Each hip of a small humanoid turns on a bearing under the torso floor, driven by a servo above it. Design the plate between floor and servo. Eight a year.

Datum: the yaw axis, on the floor's top face; u rearward, v sideways.

- The floor is 2.5 mm sheet with a 37 mm opening. The bearing housing below is held by M3 screws from underneath at u ±19, v ±17.5.
- The servo's tabs lie 4.5 mm up; leave about 0.5 mm for picked shims. Its M2.5 screws, at (26, ±17.3) and (45.3, ±11), come up from below and must float 0.35 mm each way.
- A 33 mm disc turns in the middle. The servo's raised part, 27 mm wide, runs back to u = 41.5.
- Room: front to u = -23.5, inboard 21.9 mm, outboard 21 mm, where the floor ends.

A toe landing tilts the bearing with 14 N m.

The tilting moment pulls on one pair of housing screws, 38 mm from the other: 14 / 0.038 / 2 = 184 N each. Threads in the 2.5 mm floor would have five turns. Here the plate itself is the nut: 4 mm thick, it gives M3 eight turns and also backs the floor round its large opening. The remaining 0.5 mm is left for the shims.

It is milled from 5052-H32 sheet, and a jig places the four threads.

The outline is 73.1 x 42 mm, so the plate lies under the servo's tabs on both sides and at the tail. A 35 mm hole clears the turning disc by 1 mm all round. It runs into a window 29 mm wide, back to u = 42, for the servo's raised part.

The servo's holes are 3.2 mm, which gives its M2.5 screws the float they need.

The model, in CadQuery:

```python
"""Yaw seat. Backs the floor over the housing, and carries the yaw servo."""

import cadquery as cq

# Medium servo
SERVO_LENGTH, SERVO_NOSE = 61.1, 13
SERVO_HORN = 28
SERVO_ROW, SERVO_SIDES = 17.3, (4, 26)
SERVO_END, SERVO_END_ROW = 45.3, 11
CASE_EDGE = 3.8  # from a case screw to the raised middle of the case
HORN_CLEAR = 0.5  # between a horn or crown and the plate beside it
LEG_X = 60
YAW_FLANGE_D = 33
YAW_FLOAT_HOLE = 3.2  # for the servo's M2.5 screws: it floats 0.35 each way until they are tightened
YAW_HOUSING_W = 46
YAW_HOUSING_R = 3
YAW_HOUSING_SCREWS = [(u, v) for u in (-19, 19) for v in (-17.5, 17.5)]
YAW_SEAT_T, YAW_SEAT_TAIL = 4, SERVO_LENGTH - SERVO_NOSE + 2
YAW_FLOOR_SCREWS = [(u, s * v) for u, v in ((SERVO_SIDES[1], SERVO_ROW), (SERVO_END, SERVO_END_ROW)) for s in (-1, 1)]
TORSO_W = 162


def span(x0, x1, y0, y1, radius):
    """A plate between its edges, with rounded corners."""
    return (
        cq.Workplane("XY")
        .center((x0 + x1) / 2, (y0 + y1) / 2)
        .rect(x1 - x0, y1 - y0)
        .extrude(YAW_SEAT_T)
        .edges("|Z")
        .fillet(radius)
    )


def crown_room(start, radius):
    """What a bracket on the tabs leaves free for the horn and the raised middle of the case."""
    half = max(SERVO_ROW - CASE_EDGE, SERVO_HORN / 2) + HORN_CLEAR
    return span(start, SERVO_END - CASE_EDGE + HORN_CLEAR, -half, half, radius)


half = TORSO_W / 2 - LEG_X
seat = (
    span(-YAW_HOUSING_W / 2, YAW_SEAT_TAIL, -half, half, YAW_HOUSING_R)
    .cut(crown_room(0, YAW_HOUSING_R))
    .cut(cq.Workplane("XY").circle(YAW_FLANGE_D / 2 + 1).extrude(YAW_SEAT_T))
    .cut(cq.Workplane("XY").pushPoints(YAW_FLOOR_SCREWS).circle(YAW_FLOAT_HOLE / 2).extrude(YAW_SEAT_T))
    .cut(cq.Workplane("XY").pushPoints(YAW_HOUSING_SCREWS).circle(3 / 2).extrude(YAW_SEAT_T))  # tapped M3
)

result = seat
```
